An electronics board sits open on the front of a vertical metal panel inside a truck's hood. We want a guard over it, so that a tool or a loose lead can't short it while someone works next to it.

Measured from the board's centre and the panel's face:
- Board: 150 × 100 mm with its long edges level, 1.6 thick, on standoffs that hold it 8.6 mm off the panel. Leave at least 15 mm free above it.
- Eight plugs sit along each of the two long edges. They must be pulled and fitted with the guard in place.
- Panel: two M3 threads on the board's long midline, 178 mm apart.
- A computer begins 103 mm to one side.

There is no fan; the board cools by air rising past it. Loads are a hand or a dropped screwdriver. 300 a year.

The plugs decide the shape. A closed box would have to come off for each lead, so this is a bridge, 60 mm wide over the 100 mm board: 20 mm stays open along each row of plugs.

It is one strip of galvanised steel, 1.52 thick, laser-cut and bent four times. Zinc-coated sheet needs no painting inside the hood.

The top's outer face stands 32 mm off the panel, which leaves 20.3 mm above the board. The legs come down 3.5 mm beyond the board's short ends. The feet turn outward, so both screws can be reached from the front, and end 95.6 mm from the centre, 7 mm short of the computer. Their holes are 4.1 mm for M3, since four bends add up their errors.

The top has no slots. At 4 mm wide they would let warm air out, but a 3 mm screwdriver would pass with 1 mm to spare, and so would a bare wire. Air rises past the board without them, through the bridge's open lower and upper sides.

The strips along the plugs have to stay open, and a tool can reach the board there. Lock the truck's isolator off before working beside them.

The part in build123d (millimetres):

```python
"""Controller shield."""

from functools import cache
from math import radians, tan
from build123d import *

HOOD_T = 1.52
COVER_HOLE = 4.1
CONTROLLER = (150, 100)
SHIELD_H, SHIELD_BOLTS = 32, 178


def profile(*corners, mode=Mode.ADD):
    """Adds a polygon to the open sketch; a third number rounds that corner."""
    face = Face(Wire.make_polygon([corner[:2] for corner in corners]))
    for x, y, radius in (corner for corner in corners if len(corner) > 2):
        face = face.fillet_2d(radius, [face.vertices().sort_by_distance((x, y, 0))[0]])
    add(face, mode=mode)


def holes(points, d):
    """Round holes in the open sketch."""
    with Locations(*points):
        Circle(d / 2, mode=Mode.SUBTRACT)


def setback(t, angle=90, radius=None):
    """From a bend's tangent to its sharp outer corner; the inner radius is one thickness unless it is given."""
    return ((radius or t) + t) * tan(radians(angle / 2))


def bend(plane, a, b, angle, t, radius=None):
    """Bends the sheet that lies on plane along its edge a to b (the metal to the right), toward z if angle is positive.
    Gives the next flange's plane: its origin at a, x along the edge and y away from the bend."""
    a, b, normal, radius = plane.from_local_coords(a), plane.from_local_coords(b), plane.z_dir, radius or t
    axis = Axis(a + normal * (t + radius if angle > 0 else -radius), (b - a) * (1 if angle > 0 else -1))
    add(Solid.revolve(Face(Wire.make_polygon([a, b, b + normal * t, a + normal * t])), abs(angle), axis))
    return Plane(Vertex(a).rotate(axis, abs(angle)).center(), b - a, normal.rotate(Axis((0, 0, 0), axis.direction), abs(angle)))


@cache
def make_controller_shield():
    """Covers the board and leaves both rows of plugs free. Its top is closed, to keep thin tools and bare wires out."""
    t, wide, edge = HOOD_T, 30, CONTROLLER[0] / 2 + 2
    top, drop = Plane.XY.offset(SHIELD_H - t), SHIELD_H - 2 * setback(t)
    with BuildPart() as part:
        with BuildSketch(top):
            profile((0, -wide), (edge, -wide), (edge, wide), (0, wide))
        extrude(amount=t)
        wall = bend(top, (edge, wide), (edge, -wide), -90, t)
        with BuildSketch(wall):
            Rectangle(2 * wide, drop, align=Align.MIN)
        extrude(amount=t)
        with BuildSketch(bend(wall, (0, drop), (2 * wide, drop), 90, t)):
            profile((0, 0), (2 * wide, 0), (2 * wide, 14, 3), (0, 14, 3))
            holes([(wide, SHIELD_BOLTS / 2 - edge - 3 * t)], COVER_HOLE)
        extrude(amount=t)
        mirror(about=Plane.YZ)
    return part.part


result = make_controller_shield()
```
